- Closes the magnetic circuit round a 32 A breaker's trip coil, carries the fixed contact and leads the arc away.
- Datum: x along the coil's axis, which lies at y = 34.5; z from the pole's middle. The case is 15.4 wide inside.
- Coil: 12.7 across, x = -16 to -0.8. Its 2.5 mm front lead ends here at x = -0.75, z = 5.1, y = 18.5. Its rear lead slants down to x = -16.1 at y = 18.6.
- A 7.5 mm tube with a 5 mm plunger leaves at the rear. A fixed core's flange bears at x = 0.3, with a 3.6 mm spigot in front.
- The push pin's collar and the latch work from x = 2 forward, above y = 31.
- Contact tip: 4 x 4 x 1, centred at y = 24, touching at x = 8.
- Arc chute: below y = 18.4, x = -13 to 4.
- The coil's other terminal ends at x = -13.3, y = 18 to 19.2; keep off it.
- Faults reach 6 kA. 24,000 a year.

One strip of soft steel does all three jobs, which saves two joints in each pole. It is 15 mm wide and 1.2 mm thick. That is 18 mm², close to the 5 mm plunger's 19.6, so the magnet isn't choked. Steel conducts poorly, but only 11 mm of it lies between coil lead and contact: 0.09 mΩ, or 0.1 W at 32 A.

The front leg stays behind x = 1.5, clear of the push pin's collar. Below the latch the strip steps forward to x = 7, where the tip is brazed on. From there it bevels back over the chute as a horn, and the arc runs along it into the plates.

The horn ends 5.8 mm short of the other terminal, since touching it would bypass the coil. The rear leg stops at y = 28.5, because the slanting lead would almost touch a longer one. A notch open at the edge lets the front lead in sideways.

The yoke is stamped and folded from DC01. Copper plating keeps off rust and takes the braze.

The part in OpenSCAD (millimetres):

```openscad
// Yoke 32A.

$fn = 96;
eps = 0.01;

PLAY = 0.1;
WALL = 1.2;
POST = [11, 42];
CONTACT_FACE = -3;
COIL_X = -8.4;
COIL_Y = 34.5;
COIL_BORE = 7.7;
YOKE_FRONT = 0.3;
YOKE_FOOT = 28.5;
YOKE_STEP = 28.3;
HORN_Y = 18.5;
HORN_BEVEL = 2;
HORN_END = -7.5;
TIP_T = 1;
TUBE_D = 7.5;
CORE_SPIGOT = [3.6, 1.2];
TUBE_HOLE = TUBE_D + PLAY;
CORE_HOLE = CORE_SPIGOT[0] + PLAY;

// Coil for the rated current
wire = 2.5;
turns = 4.5;
pitch = 2.8;
lead_hole = 2.65;
radius = (COIL_BORE + wire) / 2;
slope = pitch / (2 * PI * radius);

// Where the coil's rear (-1) or front (1) lead passes the height y.
function lead_x(end, y) = COIL_X + end * (turns * pitch / 2 + (COIL_Y - y) * slope);

// Breaker
pole = 17.8;
yoke_t = 1.2;
yoke_rear = -17.5;
floor_z = pole / 2 - WALL;
inside = 2 * floor_z - 4 * PLAY;
yoke_top = COIL_Y + COIL_BORE / 2 + wire + 3 * PLAY + yoke_t;

// Middle line of the yoke's strip
rear = yoke_rear - yoke_t / 2;
front = YOKE_FRONT + yoke_t / 2;
face = POST[0] + CONTACT_FACE - TIP_T - yoke_t / 2;
top = yoke_top - yoke_t / 2;
horn = HORN_Y + yoke_t / 2;
yoke_path = [
    [rear, YOKE_FOOT], [rear, top], [front, top], [front, YOKE_STEP], [face, YOKE_STEP],
    [face, horn + HORN_BEVEL], [face - HORN_BEVEL, horn], [HORN_END, horn]
];

function unit(v) = v / norm(v);
function left(v) = [-v[1], v[0]];
function turned(v, angle) = v * cos(angle) + left(v) * sin(angle);

// Arc of one edge of the strip, round a bend at p from direction a to b.
function bend(p, a, b, thickness, r, side) =
    let (
        way = sign(cross(a, b)),
        angle = acos(a * b),
        steps = max(1, round($fn * angle / 360)),
        centre = p + way * (r + thickness / 2) * (left(a) + left(b)) / (1 + a * b),
        edge_r = r + (1 - way * side) * thickness / 2
    )
    [for (i = [0 : steps]) centre - way * edge_r * turned(left(a), way * angle * i / steps)];

// Left (1) or right (-1) edge of the strip.
function edge(path, thickness, r, side) =
    let (
        last = len(path) - 1,
        ways = [for (k = [0 : last - 1]) unit(path[k + 1] - path[k])]
    )
    concat(
        [path[0] + side * thickness / 2 * left(ways[0])],
        [for (k = [1 : last - 1]) each bend(path[k], ways[k - 1], ways[k], thickness, r, side)],
        [path[last] + side * thickness / 2 * left(ways[last - 1])]
    );

function reversed(points) = [for (i = [len(points) - 1 : -1 : 0]) points[i]];

// A strip folded along its middle line, with one inside radius.
module fold(path, thickness, r) {
    polygon(concat(edge(path, thickness, r, -1), reversed(edge(path, thickness, r, 1))));
}

// Hole on the coil's axis, through the leg with its middle at x.
module bore(x, diameter) {
    translate([x, COIL_Y, 0])
        rotate([0, 90, 0])
            cylinder(d = diameter, h = yoke_t + 2 * eps, center = true);
}

// notch for the coil's lead
module yoke_notch() {
    translate([lead_x(1, horn), horn, radius])
        rotate([90, 0, 0])
            linear_extrude(height = 2 * yoke_t, center = true)
                hull() {
                    circle(d = lead_hole);
                    translate([0, pole]) circle(d = lead_hole);
                }
}

difference() {
    linear_extrude(height = inside, center = true)
        fold(yoke_path, yoke_t, yoke_t / 2);
    bore(rear, TUBE_HOLE);
    bore(front, CORE_HOLE);
    yoke_notch();
}
```
